- Half of a housing that holds two ankle motors back to back on a robot's leg. Its twin meets it at z = 0.
- Datum: motor axis; x forward, y along the leg, z outward.
- Leg: octagonal tube, 35 mm across flats, axis at x = 52. Two meshed belts, 16 mm wide and of 5 mm pitch, lie behind it, their back at x = 28.3; their end lies 5 mm above the housing's lower edge and must be held against 460 N.
- A separate clamp closes on the tube's front, from x = 59.5.
- Motor: 60 mm across, mounting face at z = 11.5, four M3 threads on a 25 mm circle. It gets hot.
- Sensor board 35 × 16 mm behind the motor, screwed at 28 mm spacing; leads leave along y.
- A soft steel disc, 46 mm across and 1.5 mm thick, lies between this sensor and the twin's, half its thickness in each housing.
- A reducer cover, 89 mm across, bolts on at z = 32.
- The crank reacts with 10 N m at peak. At the end of the leg's travel the upper edge, at y = 43 on one half and −43 on its twin, lands on rubber buffers.
- Eight a year.

Splitting the housing on the leg's middle plane makes one design serve both sides, and lets the two halves close round the back of the tube.

ASA keeps its shape better than PETG beside a hot motor. It is printed on the split face, with nothing machined afterwards, as the reducer's fits lie in other pieces. The pockets in that face need supports: the motor's wall roofs a 42 mm bore, and the sensor's two posts start in mid air, 5 mm up.

The body is a 90 mm drum, 32 mm thick, with a block 86 mm high that reaches forward to the tube. That height covers sixteen belt teeth. The slot behind the belts is 0.3 mm shallower than they are, so closing the clamp squeezes them into mesh.

A 4 mm wall carries the motor on one face and the sensor on the other. The motor's bore is 63 mm, which leaves 1.5 mm round the rotor. Windows above and below let leads and air through. Screws into metal inserts hold cover and clamp, and two long ones pass through into the other half.

The model, in build123d:

```python
"""Ankle housing. One of two halves, each with a motor; together they take the back of the tube and squeeze 16 teeth of the belts against it."""

import math
from build123d import *

SLIP = 0.2
PRELOAD = 0.3
CLEAR = {2: 2.4, 2.2: 2.6, 2.9: 3.4, 3: 3.4, 4: 4.5, 5: 5.5}
PILOT, NYLON_PILOT = {2.2: 1.85, 2.9: 2.45}, 1.75  # for tapping screws in filament; for the 2.2 screw in nylon
INSERT = {3: 6, 4: 8, 5: 8}  # lengths of the heat-set inserts
MOTORS = {"roll": (92, 30, 36, 4), "hip": (58, 22, 25, 3), "ankle": (60, 20, 25, 3)}
MOTOR_SHAFT = 6
MOTOR_WALL, MOTOR_AIR = 4, 1.5  # the wall that carries a stator; room round a rotor
ENCODER, ENCODER_PITCH, ENCODER_LIFT, ENCODER_TURN = (35, 16), 28, 2.5, 45
TUBE = 35
BELT_W = 16
BELT_BACK = 1.7
BELT_MESH = 2.8
BELT_X = -TUBE / 2 - 2 * BELT_BACK - BELT_MESH  # the back of the drive belt
DRIVE_X = -52
DRIVE_R = 45
COLLAR_HALF = 43
HOUSING_T = 32
HOUSING_FRONT = 59
ANKLE_MOTOR_BASE = 11.5
HOUSING_BOLT_R = 39.5
HOUSING_BOLT_ANGLES = (60, 140)
CABLE_SLOT, HOUSING_WINDOW = (-18, 12), (30, 37, -5.5)  # across, long, middle
ENCODER_SHIELD = (46, 1.5)  # soft steel between the two encoders, so that neither reads the other's magnet
CLAMP_SCREW = (23.5, 35)
CENTRE = ((0, 0),)


def polar(r, angles, centre=(0, 0)):
    return [(centre[0] + r * math.cos(math.radians(a)), centre[1] + r * math.sin(math.radians(a))) for a in angles]


def circle_of(r, count, start=0, centre=(0, 0)):
    return polar(r, [start + 360 * k / count for k in range(count)], centre)


def post(d, z0, z1, at=CENTRE, on=Plane.XY, mode=Mode.ADD):
    with Locations(on), Locations(*[(x, y, (z0 + z1) / 2) for x, y in at]):
        Cylinder(d / 2, abs(z1 - z0), mode=mode)


def bore(d, z0, z1, at=CENTRE, on=Plane.XY):
    post(d, z0, z1, at, on, Mode.SUBTRACT)


def insert_holes(m, mouth, way, at, on=Plane.XY, extra=2):
    bore(m + 1, mouth, mouth + way * (INSERT[m] + extra), at, on)


def slab(sketch, z0, z1, on=Plane.XY, mode=Mode.ADD):
    extrude(on.offset(min(z0, z1)) * sketch, abs(z1 - z0), dir=on.z_dir, mode=mode)


def pocket(sketch, z0, z1, on=Plane.XY):
    slab(sketch, z0, z1, on, Mode.SUBTRACT)


def block(x, y, z, mode=Mode.ADD):
    with Locations(tuple(sum(span) / 2 for span in (x, y, z))):
        Box(*(abs(b - a) for a, b in (x, y, z)), mode=mode)


def notch(x, y, z):
    block(x, y, z, Mode.SUBTRACT)


def rounded(w, h, r, at=CENTRE):
    with BuildSketch() as s, Locations(*at):
        RectangleRounded(w, h, r)
    return s.sketch


def polygon(across_flats, sides, at=CENTRE):
    with BuildSketch() as s, Locations(*at):
        RegularPolygon(across_flats / 2, sides, major_radius=False, rotation=180 / sides)
    return s.sketch


def motor_bolts(motor):
    return circle_of(MOTORS[motor][2] / 2, 4)


ENCODER_SCREWS = circle_of(ENCODER_PITCH / 2, 2, ENCODER_TURN)


def board_posts(face, way, at, pilot, deep, on=Plane.XY):
    """Posts for a small board, with pilot holes that run on deep below the face."""
    top = face + way * ENCODER_LIFT
    post(5, face - way * 0.5, top, at, on)
    bore(pilot, top, face - way * deep, at, on)


def stator_face(motor, inner, outer, pilot=NYLON_PILOT):
    """Holes in the wall that carries a stator on its inner face and an encoder on its outer one."""
    bore(MOTOR_SHAFT + 4, inner, outer)
    bore(CLEAR[MOTORS[motor][3]], inner, outer, motor_bolts(motor))
    board_posts(outer, math.copysign(1, outer - inner), ENCODER_SCREWS, pilot, MOTOR_WALL)


TUBE_AT = ((0, -DRIVE_X),)  # on the plane across the leg
HOUSING_BOLTS = polar(HOUSING_BOLT_R, HOUSING_BOLT_ANGLES)  # long: through into the other half
COVER_SCREWS = [(x, -y) for x, y in HOUSING_BOLTS]
CLAMP_SCREWS = [(s * CLAMP_SCREW[1], CLAMP_SCREW[0]) for s in (1, -1)]

wall = ANKLE_MOTOR_BASE - MOTOR_WALL
with BuildPart() as p:
    post(2 * DRIVE_R, 0, HOUSING_T)
    block((0, HOUSING_FRONT), (-COLLAR_HALF, COLLAR_HALF), (0, HOUSING_T))
    pocket(polygon(TUBE, 8, TUBE_AT), -DRIVE_R, DRIVE_R, Plane.ZX)
    notch((BELT_X + PRELOAD - DRIVE_X, -DRIVE_X), (-DRIVE_R, DRIVE_R), (0, BELT_W / 2 + SLIP))
    bore(MOTORS["ankle"][0] + 2 * MOTOR_AIR, ANKLE_MOTOR_BASE, HOUSING_T)
    bore(ENCODER[0] + 7, 0, wall)
    bore(ENCODER_SHIELD[0] + 2 * SLIP, 0, ENCODER_SHIELD[1] / 2)
    notch(CABLE_SLOT, (-DRIVE_R, DRIVE_R), (0, wall))
    for s in (1, -1):  # leads and air
        pocket(rounded(*HOUSING_WINDOW[:2], 7, [(0, HOUSING_WINDOW[2])]), s * 20, s * DRIVE_R, Plane.ZX)
    stator_face("ankle", ANKLE_MOTOR_BASE, wall, PILOT[2.2])
    bore(CLEAR[4], 0, HOUSING_T, HOUSING_BOLTS)
    insert_holes(4, 0, 1, COVER_SCREWS, extra=3)
    insert_holes(4, HOUSING_T, -1, COVER_SCREWS)
    insert_holes(4, HOUSING_FRONT, -1, CLAMP_SCREWS, Plane.YZ, extra=3)

result = p.part
```
